Two of these, turned end for end, carry 200 A from M8 lugs to the upright contact leaves of a knife switch, 60,000 a year. From the terminal bolt's axis (knurl 8.5 mm, neck pressing from below) and the underside, the leaves stand 25 mm along, 2 mm apart about the bolt's plane, 18 mm wide from 4 mm up, with 3 mm rivets 17 mm up at ±5 mm and 9.5 mm up in the middle; an M5 screw from below, 8.5 mm to the side, holds the foot against 167 N of lift; round that screw the base under the foot has a recess 7.6 mm wide and 1.3 mm deep. One foot must stop the 18 mm deep blade 3 degrees below level, its pivot being 40 mm up and 60 mm from the leaves' centre, while at the other the heel sweeps 12.3 mm round a pivot above the leaves' centre; earthed screws with 10 mm washers, 20 mm to each side and 15 mm behind the bolt, need 8 mm of air.

Half-hard copper strip, 2 mm thick, fills the gap between the leaves and still bends. A progressive die pierces and trims it and bends the tab up at 1.6 mm inside radius, with a notch to free the bend; then it is tinned.

A horn on the tab, 4 mm wide and reaching 27.5 mm up, stands 4 mm from the tab's centre on the bolt's side. It stops the blade at 3 degrees, and the heel clears it by 0.6 mm at the other end.

Two millimetres is too little thread for M5, so a collar drawn 1 mm down makes it 3 mm. The lift bends the plate beside that hole with 167 x 8.5 / 8.7 = 163 MPa. The corners near the earthed screws are clipped, which leaves about 9 mm to the washers; a square corner on the wide side would leave under 4 mm.

The notch costs copper: the neck is 9.9 x 2 = 20 mm², 10 A/mm², and needs a heat run.

The part in FreeCAD (millimetres):

```python
"""Foot."""

import math

import FreeCAD as App
import Part
from FreeCAD import Vector

TERMINAL_Y, POST_Y = 55, 30
TERMINAL_HOLE = 8.4
BAR_T, BAR_W = 2, 18  # blade and tabs; the leaves are as wide
PAD, PAD_CLIP = 9.5, 5  # seat for an M8 cable lug
FOOT_SIDE, FOOT_CLIP, FOOT_R = 13.5, 7, 5
NOTCH_X, NOTCH_R = 3.6, 3
SCREW_X = 8.5
SCREW_D = 5
COLLAR_H = 1
TAB_H, BEND_R = 21, 1.6
STOP_H, STOP_Y, STOP_W, STOP_R = 27.5, -4, 4, 1.5
CORNER_R = 1  # punches leave no sharp corners
RIVETS = [(-5, 17), (5, 17), (0, 9.5)]
RIVET_HOLE = 3.2
HALF = BAR_W / 2
TAB_Y = TERMINAL_Y - POST_Y
BEND_X = BAR_T / 2 + BEND_R
COLLAR_D = SCREW_D + BAR_T
FOOT = [(BEND_X, TAB_Y - HALF, 0), (NOTCH_X, TAB_Y - HALF, 0.8), (NOTCH_X, PAD, NOTCH_R), (PAD_CLIP - PAD, PAD, CORNER_R),
        (-PAD, PAD - PAD_CLIP, CORNER_R), (-PAD, PAD_CLIP - PAD, CORNER_R), (PAD_CLIP - PAD, -PAD, CORNER_R),
        (FOOT_SIDE - FOOT_CLIP, -PAD, CORNER_R), (FOOT_SIDE, 0, CORNER_R), (FOOT_SIDE, TAB_Y + HALF, FOOT_R), (BEND_X, TAB_Y + HALF, 0)]
TAB = [(-HALF, BAR_T + BEND_R, 0), (HALF, BAR_T + BEND_R, 0), (HALF, TAB_H, CORNER_R), (STOP_Y + STOP_W / 2, TAB_H, CORNER_R),
       (STOP_Y + STOP_W / 2, STOP_H, STOP_R), (STOP_Y - STOP_W / 2, STOP_H, STOP_R), (STOP_Y - STOP_W / 2, TAB_H, CORNER_R), (-HALF, TAB_H, CORNER_R)]


def outline(corners):
    """A face from its corners."""
    points = [Vector(x, y, 0) for x, y, _ in corners]
    bends = []
    for i, point in enumerate(points):
        radius = corners[i][2]
        back = (points[i - 1] - point).normalize()
        ahead = (points[(i + 1) % len(points)] - point).normalize()
        half_angle = back.getAngle(ahead) / 2
        reach = radius / math.tan(half_angle)
        middle = point + (back + ahead).normalize() * (radius / math.sin(half_angle) - radius)
        bends.append((point + back * reach, middle, point + ahead * reach))
    edges = []
    for i, (start, middle, end) in enumerate(bends):
        edges.append(Part.LineSegment(bends[i - 1][2], start).toShape())
        if corners[i][2]:
            edges.append(Part.Arc(start, middle, end).toShape())
    return Part.Face(Part.Wire(edges))


bend_top = BAR_T + BEND_R
foot = outline(FOOT).extrude(Vector(0, 0, BAR_T))
foot = foot.fuse(Part.makeCylinder(COLLAR_D / 2, COLLAR_H, Vector(SCREW_X, TAB_Y, -COLLAR_H)))
for x, y, diameter in [(0, 0, TERMINAL_HOLE), (SCREW_X, TAB_Y, SCREW_D)]:
    foot = foot.cut(Part.makeCylinder(diameter / 2, BAR_T + COLLAR_H, Vector(x, y, -COLLAR_H)))

bend = Part.makePlane(BAR_T, BAR_W, Vector(-BAR_T / 2, TAB_Y - HALF, bend_top))
bend = bend.revolve(Vector(BEND_X, TAB_Y, bend_top), Vector(0, -1, 0), 90)

tab_face = outline(TAB)
tab_face.Placement = App.Placement(
    Vector(-BAR_T / 2, TAB_Y, 0),
    App.Rotation(Vector(0, 1, 0), Vector(0, 0, 1), Vector(1, 0, 0)),
)
tab = tab_face.extrude(Vector(BAR_T, 0, 0))
for y, z in RIVETS:
    tab = tab.cut(Part.makeCylinder(RIVET_HOLE / 2, BAR_T, Vector(-BAR_T / 2, TAB_Y + y, z), Vector(1, 0, 0)))

result = foot.fuse(bend).fuse(tab).removeSplitter()
Part.show(result)
```
